One block joins motor, pump, tank and valves in a lift table's power unit, 300 a year. Datum: the motor's axis and the tank's flange face; (a, b) is rearward and up, in mm.

- Base plate 94 below the axis; two M8 screws at a = ±25, 32 behind the tank face.
- Tank neck, 120 bore; M6 at (±54, 54) and (0, −77).
- Pump, inside the tank: pilot 32 × 6, pressure port (−27, 0), M8 at (14, 22) and (−14, −44).
- Motor housing, opposite: pilot 58 × 2.5, four M6 on a 74 circle, at 45°.
- A 22 mm coupling nose turns through the middle.
- Four size 08 cartridges (3/4-16 UNF): relief, check, lowering, flow control.
- Hose outlet G1/4 on top; return pipe G1/8 into the tank at (48, −14).

Pressure 170 bar; 3.5 l/min up, 7 down.

Aluminium 6061-T6 stands 170 bar in small bores and drills quickly, which matters with galleries this long. The block is 52 thick, 130 wide and 159 high, about 3 kg.

A round spigot, 18 high, enters the tank neck and seals there with a 115 × 3 O-ring. The pump seats on its face, so pump and tank are centred from one turning. A 25 mm passage leaves the coupling 1.5 mm all round.

The valves lie in one plane, 16 mm behind the tank face. One 8 mm drilling from the top joins the pump port to the noses of relief and check valve. Lowering valve and flow control face each other on one axis, joined nose to nose. The way to the outlet runs in a second plane, 20 mm further back, and so passes behind the cavities.

All galleries are straight holes, and their unused mouths are closed by M10 × 1 plugs. Four sides are milled, the spigot and pilots turned, and the long galleries gun-drilled.

The model, in CadQuery:

```python
"""Manifold. The tank face is on x = 0."""

import math
import cadquery as cq

SIDES = (-1, 1)  # front, rear
G18 = (9.73, 0.907)
G14 = (13.16, 1.337)
UNF34 = (19.05, 1.588)
PORT_DEPTH = 13  # G1/4, ISO 1179
COARSE = {3: 0.5, 4: 0.7, 5: 0.8, 6: 1, 8: 1.25, 10: 1.5, 20: 2.5}  # pitches, ISO 261
FLAT_T = 10
MIDDLE = (0, 0)
UNIT_Z = 110
PLATE_T = 6
PLATE_TOP = FLAT_T + PLATE_T
BLOCK_T = 52
BLOCK_HALF = 65
BLOCK_FOOT = UNIT_Z - PLATE_TOP
BLOCK_SCREWS = [(-32, s * 25) for s in SIDES]
NECK_D = 120
NECK_SPIGOT = 18
NECK_RING_X = 10
NECK_GROOVE = (NECK_RING_X - 2, (115, 4))  # ISO 3601
VALVE_X, OUTLET_X = -16, -36  # the two planes of drillings
GALLERY_D, MAIN_D, CROSS_D, BLOCK_BORE, TANK_WAY = 6, 8, 8.5, 25, (5, NECK_SPIGOT - VALVE_X)
RELIEF_B, CHECK_B, LOWERING_B, CROSS_B, RETURN_B = 18, -18, -60, -39, -14
PUMP_PORT_A, SIDE_PORT_A, OUTLET_A = -27, 48, 42
PLUG_THREAD, PLUG_DEPTH, PLUG_SEAT, PLUG_SINK = (10, 1), 9.5, 15, 4
BELL_CIRCLE = 74
BELL_PILOT = 58
PUMP_PILOT = 32
PUMP_BOLTS, PILOT_L = [(14, 22), (-14, -44)], 6
TANK_EARS = [(-54, 54), (54, 54), (0, -77)]


def polar(at, reach, angle):
    return at[0] + reach * math.cos(math.radians(angle)), at[1] + reach * math.sin(math.radians(angle))


def turned(plane, *profile):
    """The outline (r, z), turned about the normal of the plane."""
    piece = cq.Workplane("XZ").polyline(profile).close().revolve(360, (0, 0, 0), (0, 1, 0))
    return cq.Workplane(obj=piece.val().moved(cq.Location(plane)))


def drilling(at, along, *steps):
    """The room of a stepped hole (diameter, depth), which ends in the drill's point."""
    profile, depth = [(0, 0)], 0
    for d, to in steps:
        profile += [(d / 2, depth), (d / 2, to)]
        depth = to
    return turned(cq.Plane(at, normal=along), *profile, (0, depth + 0.3 * steps[-1][0]))


def tap_drill(d, pitch=None):
    """The stock drill for a thread."""
    size = d - (pitch or COARSE[d])
    return round(size + 0.001, 1) if size < 13 else round(2 * size - 0.2) / 2


def blind_thread(size, depth):
    """Two steps of a drilling: the thread (diameter, pitch), and the core hole under the tap."""
    return (size[0], depth), (tap_drill(*size), depth + math.ceil(2 * size[1]))


def groove(r, start, size):
    """The four corners of a groove (diameter, width) in a turned outline."""
    return [(r, start), (size[0] / 2, start), (size[0] / 2, start + size[1]), (r, start + size[1])]


GALLERIES = [  # mouth, way in, (diameter, length), depth of the plug's seat
    ((VALVE_X, PUMP_PORT_A, BLOCK_HALF), (0, 0, -1), (MAIN_D, BLOCK_HALF - CHECK_B), 0),  # pump to relief and check valve
    ((VALVE_X, -SIDE_PORT_A, -BLOCK_FOOT), (0, 0, 1), (GALLERY_D, BLOCK_FOOT + CHECK_B), PLUG_SINK),  # check valve to lowering valve
    ((VALVE_X, SIDE_PORT_A, -BLOCK_FOOT), (0, 0, 1), (GALLERY_D, BLOCK_FOOT + RETURN_B + 4), PLUG_SINK),  # flow control to return filter
    ((-BLOCK_T, -SIDE_PORT_A, CROSS_B), (1, 0, 0), (GALLERY_D, BLOCK_T + VALVE_X + 4), 0),  # across to the outlet's plane
    ((OUTLET_X, -BLOCK_HALF, CROSS_B), (0, 1, 0), (CROSS_D, BLOCK_HALF + OUTLET_A + 4), 0),  # on to the outlet
]
CAVITIES = [((VALVE_X, s * BLOCK_HALF, b), (0, -s, 0), length) for s, b, length in (  # mouth, way in, depth from the mouth to the end of the hole beyond the nose
    (-1, RELIEF_B, BLOCK_HALF + PUMP_PORT_A + 4), (-1, CHECK_B, BLOCK_HALF + PUMP_PORT_A + 4), (-1, LOWERING_B, BLOCK_HALF + 2), (1, LOWERING_B, BLOCK_HALF + 2))]
CAVITY = [(UNF34[0], 13.5), (tap_drill(*UNF34), 19), (12.7, 28.5), (12.4, 29.5)]  # size 08, 3/4-16 UNF: thread, side port, reamed nose, its run-out
CAVITY_SEAT, SEAT_TAPER, NOSE_LEAD, NOSE_TAPER = (20.6, 2.5), 15, 2, 30  # the O-ring's seat at the mouth, ISO 11926, and the lead-in for the nose seal
OUTLET, OUTLET_L = (OUTLET_X, OUTLET_A, BLOCK_HALF), BLOCK_HALF - CROSS_B + 4
TANK_WAYS = [(NECK_SPIGOT, *at) for at in ((PUMP_PORT_A, 0), (-SIDE_PORT_A, RELIEF_B), (SIDE_PORT_A, RETURN_B))]  # from the pump, from the relief valve, to the return filter
BELL_SCREWS = [polar(MIDDLE, BELL_CIRCLE / 2, 45 + 90 * k) for k in range(4)]
BLOCK_TAPS = {  # mouths, way in, thread, its depth
    "pump": ([(NECK_SPIGOT, *at) for at in PUMP_BOLTS], (-1, 0, 0), 8, 16),
    "tank": ([(0, *at) for at in TANK_EARS], (-1, 0, 0), 6, 14),
    "bell": ([(-BLOCK_T, *at) for at in BELL_SCREWS], (1, 0, 0), 6, 14),
    "plate": ([(*at, -BLOCK_FOOT) for at in BLOCK_SCREWS], (0, 0, 1), 8, 16),
}


def cavity(at, way, length):
    """The room of a cartridge valve, and of the hole beyond its nose."""
    (mouth, seat), (_, floor), (nose, _) = CAVITY_SEAT, *CAVITY[1:3]
    plane = cq.Plane(at, normal=way)
    seat_end = mouth / 2 - seat * math.tan(math.radians(SEAT_TAPER))
    lead_start = nose / 2 + NOSE_LEAD * math.tan(math.radians(NOSE_TAPER))
    return (
        drilling(at, way, *CAVITY, (MAIN_D, length))
        .union(turned(plane, (0, 0), (mouth / 2, 0), (seat_end, seat), (0, seat)))
        .union(turned(plane, (0, floor), (lead_start, floor), (nose / 2, floor + NOSE_LEAD), (0, floor + NOSE_LEAD)))
    )


r, inward = NECK_D / 2 - 0.08, (-1, 0, 0)
holes = [
    *[drilling(at, way, *([(PLUG_SEAT, sink)] if sink else []), *blind_thread(PLUG_THREAD, sink + PLUG_DEPTH), size) for at, way, size, sink in GALLERIES],
    *[cavity(*place) for place in CAVITIES],
    *[drilling(at, inward, *(blind_thread(G18, PLUG_DEPTH) if at == TANK_WAYS[-1] else ()), TANK_WAY) for at in TANK_WAYS],
    *[drilling(at, way, *blind_thread((d, COARSE[d]), depth)) for mouths, way, d, depth in BLOCK_TAPS.values() for at in mouths],
    drilling(OUTLET, (0, 0, -1), *blind_thread(G14, PORT_DEPTH), (MAIN_D, OUTLET_L))]
pump, bell, passage, floor = PUMP_PILOT / 2, BELL_PILOT / 2, BLOCK_BORE / 2, NECK_SPIGOT - PILOT_L - 1
across = cq.Plane.named("YZ")
neck = turned(across, (0, 0), (r, 0), *groove(r, *NECK_GROOVE), (r, NECK_SPIGOT - 2), (r - 1, NECK_SPIGOT), (0, NECK_SPIGOT))
bore = turned(across, (0, -BLOCK_T), (bell + 0.5, -BLOCK_T), (bell, 0.5 - BLOCK_T), (bell, 3 - BLOCK_T), (passage, 3 - BLOCK_T), (passage, floor), (pump, floor),
              (pump, NECK_SPIGOT - 1.3), (pump + 0.7, NECK_SPIGOT), (0, NECK_SPIGOT))
block = (
    cq.Workplane("XY")
    .box(BLOCK_T, 2 * BLOCK_HALF, BLOCK_FOOT + BLOCK_HALF, centered=(False, True, False))
    .translate((-BLOCK_T, 0, -BLOCK_FOOT))
    .union(neck)
    .cut(bore)
)
for hole in holes:
    block = block.cut(hole)

result = block
```
